- Lid of a small gearbox in a toy robot; it also carries the axle's outer bearing.
- X, Y from the axle; Z outward from the gearbox rim.
- The rim's outline lies 10.4 mm outside the points (0, 0), (10.2, 8.2), (7.9, 12.8) and (0, 10.4).
- Bronze bush: 5 mm, Z 0 to 3, with a 7 x 0.5 mm flange at the outer end. It carries up to 61 N radially.
- Two 1.5 mm gear pins end at Z 1.6, at (0, 10.4) and (10.2, 8.2). Their gears end at Z −0.2 and Z −2.55 and need 0.2 mm end play.
- Screw bosses with 3.5 x 0.5 mm spigots at (−8.3, −7.2) and (18, 17), for 2 mm screws with heads 3.8 mm across and 1.66 mm high.
- The wheel passes at Z 3.2 with its 8.4 mm hub, and at Z 3.5 or beyond with the rest.
- Hair must stay out. 200,000 a year.

Only 3.2 mm lies between the rim and the wheel, so the plate is 1.5 mm thick and rises only where it must. A 7.4 mm boss lengthens the bush's seat to 2.5 mm, of which 2.0 mm bears: the bore's lead-in takes 0.3 mm and the chamfer on the bush's inner end 0.2 mm. At 61 N that gives 61 / (5 x 2.0) = 6.1 MPa on the plastic, which ABS carries easily.

The pins end just beyond the plate's outer face, so each gets a small closed cap that reaches Z 3.0. It stops the pin working outward and leaves no hole for hair. The pin holes have 0.1 mm of play, so that the lid goes on over both pins by hand.

One gear ends well below the rim. A post reaches down from the lid to Z −2.35 and leaves it the 0.2 mm of end play. The screw holes are counterbored for the spigots, with 0.1 mm of play a side. The pins have only 0.05 mm a side, so they locate the lid and with it the outer bearing; the spigots stop it if a load bends the pins. The part is moulded in ABS, parted at its inner face, with no side action.

The model, in FreeCAD:

```python
"""Gear cover. Z counts from the middle of the robot here: the gearbox rim lies at Z 21.5."""

import math
import FreeCAD as App
import Part
from FreeCAD import Vector

seat_play = 0.1
end_play = 0.2
clearance_d = 2.4
boss_d = 4.4
spigot_d, spigot_h = 3.5, 0.5
module = 0.4
pinion_teeth = 12
wheel_teeth = 40
gear_length = 4.65
gear_boss_d = 3.5
middle_angle, motor_angle = -12, 31  # of the middle gear and the motor, seen from the stacked gears
case_rim = 21.5
cover_face = 23
case_room_r = 9.1
case_wall = 1.3
case_screws = [(-8.3, -7.2), (18, 17)]
middle_gear_z = 14.3
pin_d = 1.5
pin_length = 14
pin_start = 9.1
pin_float = 0.45
pin_floor = 0.95
bush_d = 5
bush_length = 3
bush_flange_t = 0.5
bush_boss_d = 7.4
press = 0.04
centres = module * (pinion_teeth + wheel_teeth) / 2
stack_at = (0, centres)
middle_at, motor_at = [(centres * math.cos(math.radians(a)), centres * (1 + math.sin(math.radians(a)))) for a in (middle_angle, motor_angle)]
case_corner = (motor_at[0] - 1, motor_at[1] - 3)


def peg(at, root, tip, d, draft=0.5):
    """A round post along Z, d across at its tip and wider at its root. Taken away, it is a cored hole."""
    height, base, way = abs(tip - root), Vector(*at, root), Vector(0, 0, tip - root)
    if not draft:
        return Part.makeCylinder(d / 2, height, base, way)
    return Part.makeCone(d / 2 + height * math.tan(math.radians(draft)), d / 2, height, base, way)


def prism(outline, more, start, end, draft=1):
    """The outline, set at height start, drawn to height end and narrowing on the way."""
    inset = abs(end - start) * math.tan(math.radians(draft))
    return Part.makeLoft([outline(more, start), outline(more - inset, end)], True, True)


def spigot_seat(at, face, through):
    """The hole for a screw, counterbored for the spigot under it."""
    way = math.copysign(1, through - face)
    return [peg(at, face, through, clearance_d, 0), peg(at, face, face + way * (spigot_h + 0.1), spigot_d + 2 * seat_play, 3)]


def lead_in(at, face, way, d, size=0.2):
    """The chamfer at the mouth of a bore that runs from that face along way."""
    return peg(at, face, face + way * size, d, 45)


def case_outline(more, z):
    """The room round the gears and the motor's screws."""
    corners = [(0, 0), middle_at, case_corner, stack_at]
    # the direction in which each side faces outwards
    facing = [math.atan2(q[1] - p[1], q[0] - p[0]) - math.pi / 2 for p, q in zip(corners, corners[1:] + corners[:1])]
    arcs = [
        Part.ArcOfCircle(Part.Circle(Vector(*corner, z), Vector(0, 0, 1), case_room_r + more), facing[i - 1], facing[i])
        for i, corner in enumerate(corners)
    ]
    edges = []
    for arc, following in zip(arcs, arcs[1:] + arcs[:1]):
        edges += [arc.toShape(), Part.LineSegment(arc.EndPoint, following.StartPoint).toShape()]
    return Part.Wire(edges)


def make_gear_cover():
    bush_seat, pin_end = case_rim + bush_length - bush_flange_t, pin_start + pin_length + pin_float
    cover = prism(case_outline, case_wall, case_rim, cover_face)
    posts = [peg(at, case_rim, cover_face, boss_d + 1, 1) for at in case_screws]
    posts.append(peg((0, 0), cover_face, bush_seat, bush_boss_d))
    posts.append(peg(middle_at, case_rim, middle_gear_z + gear_length + end_play, gear_boss_d))
    holes = [peg((0, 0), case_rim, bush_seat, bush_d - press, 0), lead_in((0, 0), bush_seat, -1, bush_d - press, 0.3)]
    for at, mouth in ((stack_at, case_rim), (middle_at, middle_gear_z + gear_length + end_play)):
        posts.append(peg(at, cover_face, pin_end + pin_floor, gear_boss_d))
        holes += [peg(at, mouth, pin_end, pin_d + seat_play, 0), lead_in(at, mouth, 1, pin_d + seat_play)]
    for at in case_screws:
        holes += spigot_seat(at, case_rim, cover_face)
    cover = cover.multiFuse(posts).removeSplitter()
    for hole in holes:
        cover = cover.cut(hole)
    return cover.removeSplitter()


result = make_gear_cover()
Part.show(result)
```
